Please design the double gear before the last stage of a toy's drive. It runs free on a 2 mm steel pin, at about 220 rpm.

Levels are in mm along the pin, from the box's middle plane. The driver is a nylon pinion of 10 teeth, from -1 to 2.4, on a centre distance of 10.55. The driven wheel is nylon with 36 teeth, from -5.6 to -1.6, on 11.55. It can slide 1 mm in the plus direction as an overload clutch opens, and this gear must end that slide. Round the driven wheel's axis, a spring of 5.8 diameter stands above level 1. Below it is the driven wheel's hub, 5.8 in diameter at the spring and 5.9 at its root. The housing's bosses end at -6.25 and 2.05.

All teeth are module 0.5, 20 degrees. The driver's profile is shifted out by 0.3 module, the driven wheel's in by 0.3. We need 3.2:1 in and 3.6:1 out. The driven wheel takes at most 0.12 N m. Greased. 200,000 a year.

The ratios fix 32 teeth on the wheel and 10 on the pinion. Both neighbours are nylon, so this gear is acetal, a good partner for it. One injection moulding joins wheel and pinion.

At 0.12 N m the pinion's teeth carry 0.12/0.009 = 13 N over 4 mm of width, roughly 25 MPa in bending. Acetal bears that for the short time a clutch slips. The pinion's profile is shifted out by 0.3 module to thicken the roots, and the wheel's goes in by as much. Between root and bore 0.9 mm remains.

The pinion runs from -6 to -0.6 and the wheel from -0.6 to 1.9. The driven wheel therefore stays in mesh through its slide and meets the 32-tooth wheel's face after 1 mm, with the gear at the levels drawn. It then pushes the gear 0.15 mm further, up to the boss at 2.05, so the slide ends at 1.15 mm. The teeth still mesh over their full 4 mm there. With a tip diameter of 16.9 mm the wheel passes the spring by 0.2 mm and the driven wheel's hub by 0.17 mm. The bore is 2.15 mm, and the gear has 0.4 mm of end play.

The part in CadQuery (millimetres):

```python
"""Third gear."""

import math
import cadquery as cq


def polar(at, radius, degrees):
    return at[0] + radius * math.cos(math.radians(degrees)), at[1] + radius * math.sin(math.radians(degrees))


def heading(a, b):
    return math.degrees(math.atan2(b[1] - a[1], b[0] - a[0]))


CRANK = (0, 158)
PIN_D = 2
MODULE, PRESSURE_ANGLE, BACKLASH, CENTRE_PLAY = 0.5, 20, 0.08, 0.05
PINION_TEETH = 10
THIRD_TEETH = 32
WHEEL_TEETH = 36
SHIFT, DEDENDUM, GEAR_BORE = 0.3, 1.4, PIN_D + 0.15
THIRD = polar(CRANK, MODULE * (PINION_TEETH + WHEEL_TEETH) / 2 + CENTRE_PLAY, -30)
SECOND = polar(THIRD, MODULE * (PINION_TEETH + THIRD_TEETH) / 2 + CENTRE_PLAY, -55)
THIRD_LEVELS = (-6, -0.6, 1.9)


def gear_profile(z, teeth, shift, facing, addendum):
    """Involute teeth, one of which points along "facing"."""
    pitch = MODULE * teeth / 2
    base, root = pitch * math.cos(math.radians(PRESSURE_ANGLE)), pitch + MODULE * (shift - DEDENDUM)
    tip = pitch + addendum
    middle = (base + tip) / 2
    thick = MODULE * (math.pi / 2 + 2 * shift * math.tan(math.radians(PRESSURE_ANGLE))) - BACKLASH

    def involute(r):
        return math.sqrt((r / base) ** 2 - 1) - math.acos(base / r)

    def half(r):
        return math.degrees(thick / (2 * pitch) + involute(pitch) - involute(max(r, base)))

    def at(r, hand, tooth):
        return polar((0, 0), r, facing + tooth * 360 / teeth + hand * half(r))

    profile = cq.Workplane("XY", origin=(0, 0, z)).moveTo(*at(root, -1, 0))
    for k in range(teeth):
        if k > 0:
            profile = profile.lineTo(*at(root, -1, k))
        profile = (
            profile.lineTo(*at(base, -1, k))
            .threePointArc(at(middle, -1, k), at(tip, -1, k))
            .lineTo(*at(tip, 1, k))
            .threePointArc(at(middle, 1, k), at(base, 1, k))
            .lineTo(*at(root, 1, k))
        )
    return profile.close()


def pinion_profile(z, facing):
    return gear_profile(z, PINION_TEETH, SHIFT, facing, 0.6)


def wheel_profile(z, teeth, facing):
    """A gap points along "facing"."""
    return gear_profile(z, teeth, -SHIFT, facing + 180 / teeth, 0.45)


teeth = THIRD_TEETH
levels = THIRD_LEVELS
driver = SECOND
at = THIRD
driven = CRANK

wheel = wheel_profile(levels[1], teeth, heading(at, driver)).extrude(levels[2] - levels[1])
pinion = pinion_profile(levels[0], heading(at, driven)).extrude(levels[1] - levels[0])
bore = cq.Workplane("XY").circle(GEAR_BORE / 2).extrude(15, both=True)

result = wheel.union(pinion).cut(bore)
```
